In the press cylinder of a moulding machine, this part turns 137 bar of oil into 349 kN of downward force. Measured down from the platen that roofs the cylinder, the bore is 200 mm wide to a step at 222 mm and 180 mm wide below it, where a lip seal and a wiper follow; a 50 mm port at 185 mm fills the chamber, a cap 100 mm across hangs 15 mm down on the axis, and the driven plate's top face travels from 315 to 517 mm, joined to the part by four M16 screws on a 120 mm circle that reach 30 mm into it. With no mould in, the part must stop on the step at full force when the plate is at 517 mm, and filling oil must pass it freely; it is put in from above, and 300 a year are needed.

Pressure on a 180 mm circle gives the force: 13.7 N/mm² x 25,447 mm² = 349 kN. The shank sees only about 14 N/mm², even at its screw holes, so plain C45 bar will do. It is turned, ground to 179.88 mm and hard-chromed for the seal.

- **312 mm long.** With the plate at its highest, 315 mm down, 3 mm remain under the platen.
- **Pocket in the top, 104 x 15 mm.** It lets the hanging cap in. Without it the two would collide.
- **Collar from 295 mm up, 191 mm across.** It meets the step exactly when the plate is at 517 mm. Its 17 mm of height is sheared by 349,000 / (π x 179 x 17), about 37 N/mm².
- **Gap round the collar.** The ring left in the 200 mm bore is 2,764 mm², more than the port's 1,963 mm², so the collar doesn't choke the filling.
- **Threads.** Four M16 holes, 36 mm deep, face the plate. An M12 in the pocket takes an eye bolt, as the part weighs about 61 kg.

CAD program (OpenSCAD, mm):

```openscad
// Ram. z = 0 is its foot, on the driven plate's top face; z runs up, toward the platen.

$fn = 192;

eps = 0.01;
PLAY = 0.06;

RAM_D = 180;
RAM_L = 312;
RAM_SCREWS = [120, 4, 45];  // pitch circle diameter, count, start angle
RAM_POCKET = [104, 15];  // diameter, depth; the pocket passes the cap that hangs from the platen
RAM_COLLAR_D = 191;
RAM_SHANK = 295;  // with no mould in, the collar lands on the barrel's step and takes the whole force

d = RAM_D - 2 * PLAY;

// Revolves corners [diameter, z].
module turn(profile) {
    rotate_extrude()
        polygon([for (p = profile) [p[0] / 2, p[1]]]);
}

// Places children evenly on a pitch circle [diameter, count, start angle].
module around(pitch) {
    for (k = [0 : pitch[1] - 1])
        rotate([0, 0, pitch[2] + 360 * k / pitch[1]])
            translate([pitch[0] / 2, 0, 0])
                children();
}

difference() {
    turn([
        [0, 0],
        [d - 3, 0],
        [d, 5],
        [d, RAM_SHANK - 4],
        [d - 1, RAM_SHANK - 4],
        [d - 1, RAM_SHANK],
        [RAM_COLLAR_D, RAM_SHANK],
        [RAM_COLLAR_D, RAM_L - 2],
        [RAM_COLLAR_D - 4, RAM_L],
        [0, RAM_L]
    ]);

    translate([0, 0, RAM_L - RAM_POCKET[1]])
        cylinder(d = RAM_POCKET[0], h = RAM_POCKET[1] + eps);

    // the thread takes an eye bolt
    translate([0, 0, RAM_L - RAM_POCKET[1] - 24])
        cylinder(d = 12, h = RAM_POCKET[1] + 24 + eps);

    around(RAM_SCREWS)
        translate([0, 0, -eps])
            cylinder(d = 16, h = 36 + eps);
}
```
